A soldering machine cleans its tip between two brushes, over a removable dross tray. The tray's sheet front needs something to be screwed to.

Design the link between that front and the fixed wall behind the brushes. The inner face of the tray's front and the wall's front face are 84 mm apart. The link's axis is 35 mm above the cleaner's floor. An M3 thumb screw, 6 mm long, comes through the 1 mm front; a countersunk M3 × 12 comes through the 6 mm wall.

Above the link, the brushes reach down to 53 mm from the floor. The tray's rear lip, 15 mm high, must pass beneath it as the tray is drawn forward. Loads are only a hand-tightened screw and an operator's tug. Hot solder crumbs fall on it. 300 a year.

The link only has to hold a distance and offer a thread at each end, so a plain round bar does it. It is 84 mm long, exactly the gap, and so the thumb screw clamps the tray's front against a firm end instead of bending it.

A 6 mm diameter leaves 1.5 mm of metal round an M3 thread. It also keeps the bar well out of the way: its top is 15 mm below the brushes, and its underside 17 mm above the tray's lip.

Aluminium 6061-T6 is bought at size, cut, chamfered 0.3 mm and tapped 8 mm deep at both ends. The thumb screw uses 5 mm of its thread and the countersunk screw 6 mm, so neither reaches the bottom. The round top gives falling crumbs little to lie on.

The model, in CadQuery:

```python
"""Tie rod, drawn upright: z runs from the wall's front face to the tray's front."""

import cadquery as cq

PITCH = {3: 0.5, 4: 0.7, 5: 0.8, 6: 1}
CLEANER_T = 1
WALL_YS = (85, 103, 167)


def tapped(d, depth):
    """A blind thread; the tap drill goes two pitches deeper."""
    core, deep = d - PITCH[d], depth + 2 * PITCH[d]
    return (
        cq.Workplane("XZ")
        .polyline([
            (0, 0),
            (d / 2, 0),
            (d / 2, depth),
            (core / 2, depth),
            (core / 2, deep),
            (0, deep + 0.3 * core),
        ])
        .close()
        .revolve(360, (0, 0), (0, 1))
    )


def pin(d, length, lead=0.3):
    return cq.Workplane("XY").circle(d / 2).extrude(length).edges("<Z or >Z").chamfer(lead)


TIE_L = WALL_YS[0] - CLEANER_T

thread = tapped(3, 8)
bar = pin(6, TIE_L).cut(thread).cut(thread.mirror("XY", (0, 0, TIE_L / 2)))

result = bar
```
